While a lineman charges the closing spring pull by pull, something must keep the ratchet wheel from running back. That is this pawl.

Places are from its pivot, x to the right and y up. The wheel's centre is at (51, 65). It has 36 teeth, 53 mm radius at the root and 58 at the tip, with radial faces; the one to hold stands at 202° as seen from the centre. A run-out for grinding at each tooth's foot leaves the face flat only from 54.1 mm radius outward. The wheel is 7.94 thick, but a few teeth keep only their rear 2.6 mm. It pushes anticlockwise with up to 30 N m.

The pivot is a 10 mm stud with 9.3 mm between shoulder and clip, including a 1 mm shim. A spring gives 8 N when its pegs are 48 apart; the fixed peg is at (−26, 55). Build 1,500 a year.

The pawl is flat, so it is cut by laser from 7.94 mm alloy plate, as thick as the wheel. It therefore also covers the teeth that keep only 2.6 mm. There 30 N m / 53 mm = 570 N bears on about 2.6 × 3.9 mm, or 56 N/mm². The nose is hardened, and its holding face is ground.

The nose stands 45 mm above the pivot, so the tooth pushes it mostly down its length. The line of that push passes 14 to 18 mm from the pivot, on the side that swings the nose inward. The load thus draws the pawl into the tooth, and the spring only has to drop it in.

A short arm carries the spring's peg at (−22, 7), which gives 8 N a lever of about 21 mm. The bore is reamed to 10 and has 5 mm of metal round it.

The model, in FreeCAD:

```python
"""Holding pawl."""

import math

import FreeCAD as App
import Part
from FreeCAD import Vector


def polar(r, angle):
    return Vector(r * math.cos(math.radians(angle)), r * math.sin(math.radians(angle)), 0)


def heading(v):
    return math.degrees(math.atan2(v.y, v.x))


def asind(x):
    return math.degrees(math.asin(x))


PL8 = 7.94
PIN_D = 10
CAM_AT = Vector(28, 320, 0)
TEETH = 36
TOOTH_ROOT = 53
TOOTH_TIP = 58
HOLD_TOOTH = 202
HOLD_LASH = 0.05
DETENT_AT = Vector(-23, 255, 0)
PEG_D = 5
DETENT_PEG = Vector(-22, 7, 0)


def outline(*points):
    """A polygon."""
    return Part.Face(Part.makePolygon([*points, points[0]]))


def arm(p, r1, q, r2):
    """Two circles and their tangents."""
    way, lean = heading(q - p), 90 - asind((r1 - r2) / (q - p).Length)
    a, b, c, d = p + polar(r1, way - lean), q + polar(r2, way - lean), q + polar(r2, way + lean), p + polar(r1, way + lean)
    return Part.Face(Part.Wire([
        Part.LineSegment(a, b).toShape(),
        Part.Arc(b, q + polar(r2, way), c).toShape(),
        Part.LineSegment(c, d).toShape(),
        Part.Arc(d, p - polar(r1, way), a).toShape(),
    ]))


def pawl_nose(pivot, tooth, lash, back, heel):
    """Tip, face, back and heel of a pawl that lies in a tooth gap, from its pivot. back, heel: radius on the wheel, and angle behind the tooth."""
    root, crest = polar(TOOTH_ROOT, tooth), polar(TOOTH_TIP, tooth + 360 / TEETH)
    return [CAM_AT - pivot + p for p in (root + (crest - root) * (lash * TEETH / 360), *[polar(r, tooth + a) for r, a in ((66, lash), back, heel)])]


HOLD_NOSE = pawl_nose(DETENT_AT, HOLD_TOOTH, HOLD_LASH, (73, 10), (60.5, 10))

tip, face, back, heel = HOLD_NOSE
up = Vector(0, 0, PL8)
pawl = arm(Vector(0, 0, 0), 10, DETENT_PEG, 6).extrude(up)
pawl = pawl.fuse(outline(Vector(6, 0, 0), heel, tip, face, back, Vector(-8, 0, 0)).extrude(up))
pawl = pawl.cut(Part.makeCylinder(PIN_D / 2, PL8))
pawl = pawl.cut(Part.makeCylinder(PEG_D / 2, PL8, DETENT_PEG))

result = pawl.removeSplitter()
Part.show(result)
```
